A layer of cooked rice, 185 mm wide and up to 13 mm thick, is parted by an edge that a swinging arm presses on a flat plastic anvil, 18° off square, with at most 60 N. Measured from the line where edge and anvil meet, the arm offers a flat seat from 14 to 36 mm back with four M3 threads 31 mm back, at 25 and 75 mm either side of the middle, and the unit's side plates stand 202 mm apart. Staff take the unit out and wash it by hand each night, so the edge must not cut skin; 800 a year.

Rice parts under a blunt edge, so a knife is not needed and would be a danger in the sink. I mill the blade from 3 mm acetal, which is kind to a plastic anvil and does not rust.

The edge is a flat land 0.8 mm wide, with bevels of 8 mm below and 4 mm above. At 60 N the edge presses with 0.3 N on each millimetre of its length, which is gentle on the anvil. At 18° only 19 N of that bends the blade, so the 14 mm that stand out from the seat hardly give.

It is 191 mm long. That overlaps the rice by 3 mm at each end and stays 5.5 mm clear of the side plates. The heel ends level with the seat, 36 mm from the edge.

The four holes are 3.8 mm for M3 screws. This gives 0.4 mm each way to set the edge parallel to the anvil before tightening.

The model, in build123d:

```python
"""Cutter blade."""

import math
from functools import cache
from build123d import *

def contour(points):
    """A closed wire through corners (u, v) or (u, v, radius)."""
    spots, ends = [Vector(p[0], p[1]) for p in points], []
    for i, p in enumerate(points):
        at, r = spots[i], p[2] if len(p) > 2 else 0
        a, b = (spots[i - 1] - at).normalized(), (spots[(i + 1) % len(spots)] - at).normalized()
        if r:
            half = math.acos(max(-1, min(1, a.dot(b)))) / 2
            ends.append((at + a * (r / math.tan(half)), at + (a + b).normalized() * (r / math.sin(half) - r), at + b * (r / math.tan(half))))
        else:
            ends.append((at, None, at))
    edges = []
    for (start, middle, end), after in zip(ends, ends[1:] + ends[:1]):
        if middle is not None:
            edges.append(Edge.make_three_point_arc(start, middle, end))
        if (after[0] - end).length > 1e-6:
            edges.append(Edge.make_line(end, after[0]))
    return Wire(edges)


def plane_of(axis, at):
    """Sketch planes: across x (y, z), across y (x, z), across z (x, y)."""
    return {"x": Plane.YZ.offset(at), "y": Plane.XZ.offset(-at), "z": Plane.XY.offset(at)}[axis]


WAY = {"x": Vector(1, 0, 0), "y": Vector(0, 1, 0), "z": Vector(0, 0, 1)}


def prism(axis, shape, start, end):
    """Corners or a face, extruded along an axis."""
    face = Face(contour(shape)) if isinstance(shape, list) else shape
    return Solid.extrude(plane_of(axis, start) * face, WAY[axis] * (end - start))


def peg(at, way, d, length, d_end=None):
    base = Plane(origin=at, z_dir=way)
    return Solid.make_cone(d / 2, d_end / 2, length, base) if d_end else Solid.make_cylinder(d / 2, length, base)


def rods(axis, spots, d, start, end, d_end=None):
    """Cylinders or cones along an axis, one at each spot."""
    way = WAY[axis] * (1 if end > start else -1)
    return [peg(plane_of(axis, start).from_local_coords((u, v, 0)), way, d, abs(end - start), d_end) for u, v in spots]


def cut(*tools):
    for tool in tools:
        add(tool, mode=Mode.SUBTRACT)


ROLL_HALF = 92.5
BLADE_W = 36
BLADE_T = 3
BLADE_SCREWS = [(x, 31) for x in (-75, -25, 25, 75)]
WEB_Z = BLADE_T / 2
BLADE_HALF, BLADE_HOLE = ROLL_HALF + 3, 3.8
BLADE_SECTION = [(0, 0), (8, -WEB_Z), (BLADE_W, -WEB_Z), (BLADE_W, WEB_Z), (4, WEB_Z), (0, 0.8)]


@cache
def make_cutter_blade():
    """Plastic, bevelled to a land of 0.8: it parts rice, and cuts no skin."""
    with BuildPart() as blade:
        add(prism("x", BLADE_SECTION, -BLADE_HALF, BLADE_HALF))
        cut(rods("z", BLADE_SCREWS, BLADE_HOLE, -WEB_Z, WEB_Z))  # wide, to set the edge on the anvil
    return blade.part


result = make_cutter_blade()
```
